- Closes the back of a robot thumb's tip and keeps its soft pad from pulling off.
- Datum: the last joint's axis, X; z runs to the tip, y to the back.
- It lies on the plane y = 4.2 mm, formed by a metal core and by the silicone pad round it.
- The core has M1.6 threads at x = ±3.6, z = 8.4. The screws are 4 mm long with 2.4 mm countersunk heads, and the threads are 4.2 mm deep.
- The pad has a 3 mm hole at x = 0, z = 15, with the core 1.2 mm below the plane.
- The pad is 17.8 mm wide and ends at z = 29.
- In that plane the joint's drum reaches z = 5.1 as the tip bends.
- The core takes the 12 N press of the thumb, so the nail sees only the pad's pull and knocks.
- Wanted: 300 a year, for touch by people.

Little load and a visible curved surface: 6061-T6, ball-milled from a block and anodised grey, is enough.

The underside is flat, to sit on core and pad together. The outline is 13.8 mm wide, inside the pad's 17.8 mm, and ends at z = 29.3, 0.3 mm past the pad's tip. At the joint two horns start at z = 5.8, with an arch between them that rises to 7.2, so both clear the drum.

Across, the back has a radius of 11 mm; along, 120 mm. That gives 3.5 mm of metal in the middle and thin sides. A plate raised by 0.3 mm marks the nail proper.

A peg 3 mm across and 1 mm high enters the pad's hole and locks the silicone. It stops 0.2 mm short of the core, so the nail still seats on its flat face. The screw heads' tops lie at y = 5.8, where nothing can catch them: even where the countersinks break through the arch's edge, their rim stands 0.5 mm higher, and still 0.2 mm once that sharp edge is rounded. The screws then hold in 2.4 mm of thread.

The nail's end is the foremost point of the thumb, and a sharp edge there would meet people's skin first. So the nail's rims, above and below, and the plate's are rounded by 0.2 mm, and the horns' corners by 0.6 mm. The plate ends 0.4 mm short of the nail's end, which leaves room for both radii. The countersinks' edges aren't rounded in the program: an abrasive brush rounds them by 0.2 mm before anodising, also where they break through the arch. The countersinks run on to y = 7.8; if they stopped at 7.6, up to 0.04 mm under the surface, they would leave a feather-thin lip.

CAD program (build123d, mm):

```python
"""Thumb nail."""

import functools
from collections import namedtuple
from build123d import *

KNUCKLE = 16
Screw = namedtuple("Screw", "d pitch head free")
M1_6 = Screw(1.6, 0.35, 3, 1.8)
COVER_SCREW = M1_6._replace(head=2.4, free=1.7)
HEAD_SUNK = 0.1
TIP_BACK = 4.2
NAIL_SCREW, NAIL_SCREW_Y = (3.6, 8.4), 5.8
PEG_D, PEG_Z, PEG_H = 3, 15, 1  # the nail's peg locks the pad on
Tip = namedtuple("Tip", "wide deep long base arch nail_w crown")
THUMBTIP = Tip(1.1, 1.2, 1.11, 7.9, 11, 13.8, 7.7)
NAIL_ARC, NAIL_HORN, NAIL_ARCH, NAIL_END, NAIL_TIP_R = 10, 5.8, 7.2, 26.4, 60
PLATE_STEP, PLATE_W, PLATE_FROM, PLATE_CORNER = 0.3, 0.86, 15, 3  # the raised plate on the nail
PLATE_SHORT = 0.4  # it ends this far short of the nail's end, which leaves room for both radii
TOUCH_R, HORN_R = 0.2, 0.6  # the rims, for touch by people, and the horns' corners
ACROSS = Rot(0, 90, 0)  # turns a round piece's Z onto the joint's axis
BEHIND = Rot(-90, 0, 0)


def outline(points, radius=0):
    """A closed polygon, its corners rounded."""
    with BuildSketch() as sketch:
        Polygon(*points, align=None)
        if radius:
            fillet(sketch.vertices(), radius)
    face = sketch.face()
    return face if face.normal_at().Z > 0 else -face


def turned(profile):
    """A body of revolution about Z, from its (radius, height) corners."""
    with BuildPart() as part:
        revolve(Plane.XZ * outline(profile), Axis.Z)
    return part.part


def prism(face, y0, y1):
    """An (x, z) outline drawn out from y0 to y1."""
    return Solid.extrude(Plane.XZ.offset(-y0) * face, (0, y1 - y0, 0))


def rod(at, d, y0, y1):
    """A cylinder along Y at (x, z)."""
    return Solid.make_cylinder(d / 2, y1 - y0, Plane((at[0], y0, at[1]), z_dir=(0, 1, 0)))


def countersink(screw, sunk=HEAD_SUNK, deep=5):
    """The room for a countersunk screw whose head's top is at z = 0."""
    return turned([(0, sunk), (screw.head / 2 + sunk, sunk), (screw.free / 2, screw.free / 2 - screw.head / 2), (screw.free / 2, -deep), (0, -deep)])


NAIL_SCREWS = [(way * NAIL_SCREW[0], NAIL_SCREW[1]) for way in (-1, 1)]


def nail_outline(tip, share=1, start=None):
    """Seen from the back: the whole nail, or its raised plate."""
    half, end = tip.nail_w / 2 * share, NAIL_END * tip.long
    with BuildSketch() as sketch:
        with BuildLine():
            EllipticalCenterArc((0, end - 1.35 * half), half, 1.35 * half, start_angle=0, arc_size=180)
            if start:
                FilletPolyline((-half, end - 1.35 * half), (-half, start), (half, start), (half, end - 1.35 * half), radius=PLATE_CORNER)
            else:
                Polyline((-half, end - 1.35 * half), (-half, NAIL_HORN), (1.2 - half, NAIL_HORN))
                ThreePointArc((1.2 - half, NAIL_HORN), (0, NAIL_ARCH), (half - 1.2, NAIL_HORN))
                Polyline((half - 1.2, NAIL_HORN), (half, NAIL_HORN), (half, end - 1.35 * half))
        make_face()
        if not start:
            fillet(sketch.vertices().group_by(Axis.Y)[0], HORN_R)
    return sketch.face()


def nail_dome(tip, rise):
    """Round across the finger, and a long arc along it."""
    arc = NAIL_ARC * tip.wide + rise
    with BuildPart() as part:
        with Locations(Pos(0, tip.crown - NAIL_TIP_R * 2, PLATE_FROM - 3) * ACROSS):
            Torus(NAIL_TIP_R * 2 - NAIL_ARC * tip.wide, arc)
    return part.part


def rounded(face, y0, dome):
    """An (x, z) outline drawn out from y0 up to a dome, with both its rims rounded."""
    with BuildPart() as part:
        add(prism(face, y0, KNUCKLE))
        add(dome, mode=Mode.INTERSECT)
        fillet(part.edges().filter_by(Axis.Y, reverse=True), TOUCH_R)
    return part.part


@functools.cache
def nail(tip):
    """The countersinks' edges are rounded with a brush, by TOUCH_R too."""
    plate = Pos(0, -PLATE_SHORT) * nail_outline(tip, PLATE_W, PLATE_FROM * tip.long)
    with BuildPart() as part:
        add(rounded(nail_outline(tip), TIP_BACK, nail_dome(tip, 0)))
        add(rounded(plate, TIP_BACK + TOUCH_R, nail_dome(tip, PLATE_STEP)))
        add(rod((0, PEG_Z), PEG_D, TIP_BACK - PEG_H, TIP_BACK))
        with Locations(*[Pos(x, NAIL_SCREW_Y, z) * BEHIND for x, z in NAIL_SCREWS]):
            add(countersink(COVER_SCREW, 2), mode=Mode.SUBTRACT)  # runs out above the surface, and leaves no lip
    return part.part


result = nail(THUMBTIP)
```
